A robot's cable sleeve loops round the shoulder and then dives into a slot in the upper arm. This part holds the sleeve's clamp off the arm just before the slot.

- Arm: flat outer face, 7 mm iron wall that may be tapped, hollow behind.
- Free length along the arm: 100 to 160 mm from the shoulder axis. Across it, up to 80 mm from the centre line.
- Clamp: bought, for a 40 mm sleeve, with a 15 mm wide flat foot and one M6 screw. It seats 22.5 mm to one side of the arm's centre line. Its screw points across the arm, 39 mm above the face.
- The clamp must be free to be set at 45° before tightening.
- Sleeve pull: up to 60 N, any direction, reversing with each move. It acts at the sleeve's middle, 29 mm along the clamp from its screw and 22.5 mm off its seat.
- Oil mist. 400 a year.

A seat standing square to the arm's face needs only an angle: one strip of sheet with one bend. It is laser-cut from 3 mm DC01, which bends to a 3 mm inside radius without cracking.

The strip is 30 mm wide. With the clamp at 45°, the sleeve's middle stands 59.5 mm above the arm and 22.5 mm off the upright, a 64 mm lever. The pull then stresses the strip at its bend with up to 60 × 64 / (30 × 3²/6) = 85 MPa, and beside the nearer screw's head with about 90. That is low enough for a load that reverses with every move.

The upright is 52 mm high, with an 8.7 mm hole at 39 for a pressed M6 nut. The clamp can then be turned to 45° and tightened from one side. A single round hole leaves that angle free.

The foot is 41 mm long and held by two M5 screws 16 mm apart, so the bracket cannot turn. All four free corners are rounded to 5 mm, because the sleeve moves close by.

The part in CadQuery (millimetres):

```python
"""Shoulder bracket. It stands on the arm's outer face, z = 0. The clamp's seat is x = 0, with the arm's centre line 22.5 mm off toward +x.
y runs along the arm, away from the shoulder; y = 0 is 125 mm from the shoulder axis."""

import cadquery as cq

CLEAR = {3: 3.4, 4: 4.5, 5: 5.5, 6: 6.6, 8: 9, 10: 11, 12: 13.5, 16: 18}

ANGLE_W, ANGLE_L, ANGLE_H, ANGLE_BEND, ANGLE_CORNER = 30, 41, 52, 3, 5  # the shoulder bracket: width, foot, upright, radii of bend and corners
ANGLE_CLIP_H = 39
BRACKET_T = 3
ANGLE_BOLTS = [(-16, 0), (-32, 0)]  # M5

CLINCH = {3: (4.2, 6.3, 1.5), 6: (8.7, 11, 4)}  # hole, body, height

t = BRACKET_T
bracket = (
    cq.Workplane("XZ", origin=(0, ANGLE_W / 2, 0))
    .polyline([(-ANGLE_L, 0), (0, 0), (0, ANGLE_H), (-t, ANGLE_H), (-t, t), (-ANGLE_L, t)])
    .close()
    .extrude(ANGLE_W)
)
bracket = bracket.edges(cq.selectors.NearestToPointSelector((0, 0, 0))).fillet(ANGLE_BEND + t)
bracket = bracket.edges(cq.selectors.NearestToPointSelector((-t, 0, t))).fillet(ANGLE_BEND)
bracket = bracket.edges("(|Z and <X) or (|X and >Z)").fillet(ANGLE_CORNER)

bracket = (
    bracket.copyWorkplane(cq.Workplane("XY", origin=(0, 0, t)))
    .pushPoints(ANGLE_BOLTS)
    .hole(CLEAR[5])
    .copyWorkplane(cq.Workplane("YZ", origin=(0, 0, ANGLE_CLIP_H)))
    .hole(CLINCH[6][0])
)

result = bracket
```
